- Brings one mains line from a cable lug on top of a converter down to a circuit board inside.
- Datum: the axis of the M6 stud that it carries, at the insulating floor on which it lies.
- A 3.5 mm screw holds it to that floor, 12 behind the datum.
- The board's terminal is an upright face, 13 square with an M5 thread, 41 in front of the datum. Its screw axis is 42 below the floor.
- Board and floor belong to different sheet-metal assemblies, so their heights scatter by about a millimetre.
- On the way down it passes an earthed window, 18 deep and centred 42 in front. Bars stand at 26 pitch, and the outermost centre is 14.5 from the window's end; 5.5 of air is required.
- Current: 75 A continuous at worst.
- Five a unit, 6,000 a year.

At 75 A the section sets the heating. A 16 × 2 strip of ETP copper has 32 mm², so it runs at 2.3 A/mm². Over the 84 mm from stud to terminal it loses about 0.3 W. Tin keeps both contact faces sound.

Width is limited by the window: 14.5 − 8 leaves 6.5 mm to earth at the outer bars, against 5.5 required.

The shape is one right-angle bend with a 2 mm inside radius, equal to the thickness. The blank is laser cut and tumbled before tinning.

The pad has a 6 mm hole for a pressed stud and a 3.9 mm hole for the holding screw. That screw lies behind the stud, out of the current's path.

The leg ends in an upright slot, 7.5 × 6, for the M5 screw. It gives 1.25 mm up or down and 0.5 mm sideways, so the bar can be tightened without straining the board.

The part in OpenSCAD (millimetres):

```openscad
// Terminal bar. The pad lies on the insulating floor and carries the M6 stud; the leg is bolted to the circuit board.
// The origin is on the floor, 13 in front of the stud's axis; y points to the back and z up.

$fn = 96;

T = 1.5;
HEIGHT = 590;
RECESS = 45;
ROOF_Z = HEIGHT - RECESS - T;
DUCT = 86;
MODULE_H = 17;
BLOCK_DEPTH = 87;
BLOCK_D = 70;
BLOCK_FLOOR = 15;
BAR_W = 16;
BAR_T = 2;
BAR_SCREW_Y = 25;
STUD_Y = 13;
BOARD = DUCT + MODULE_H;
BOARD_T = 2;
POST = 13;
POST_H = 10;
BOARD_FACE = BOARD + BOARD_T;
POST_TOP = BOARD_FACE + POST_H;
BAR_DEPTH = POST_TOP + BAR_T / 2;
BAR_Z = 518;

leg = BLOCK_DEPTH - BAR_DEPTH;
drop = ROOF_Z + T + BLOCK_FLOOR - BAR_Z;
eps = 0.01;

function arc(c, r, from, to) =
    let (n = ceil($fn / 4))
    [for (i = [0 : n]) let (a = from + (to - from) * i / n) c + r * [cos(a), sin(a)]];

// Bent sheet: a pad on z = 0 from y = end to the bend, and a leg with its middle at y = leg down to z = bottom.
module folded(end, leg, bottom, width, t, r) {
    c = [leg + t / 2 + r, -r];  // centre of the bend
    rotate([90, 0, 90])
        linear_extrude(width, center = true)
            polygon(concat(
                [[end, 0], [end, t]],
                arc(c, r + t, 90, 180),
                [[leg - t / 2, bottom], [leg + t / 2, bottom]],
                arc(c, r, 180, 90)
            ));
}

module slot(length, d) {
    hull()
        for (s = [-1, 1])
            translate([0, s * (length - d) / 2])
                circle(d = d);
}

difference() {
    folded(BAR_SCREW_Y + 5.5, leg, -drop - POST / 2, BAR_W, BAR_T, BAR_T);

    for (hole = [[STUD_Y, 6], [BAR_SCREW_Y, 3.9]])
        translate([0, hole[0], -eps])
            cylinder(d = hole[1], h = BAR_T + 2 * eps);

    // the slot takes up the scatter of the case
    translate([0, 0, -drop])
        rotate([90, 0, 0])
            linear_extrude(BLOCK_D)
                slot(7.5, 6);
}
```
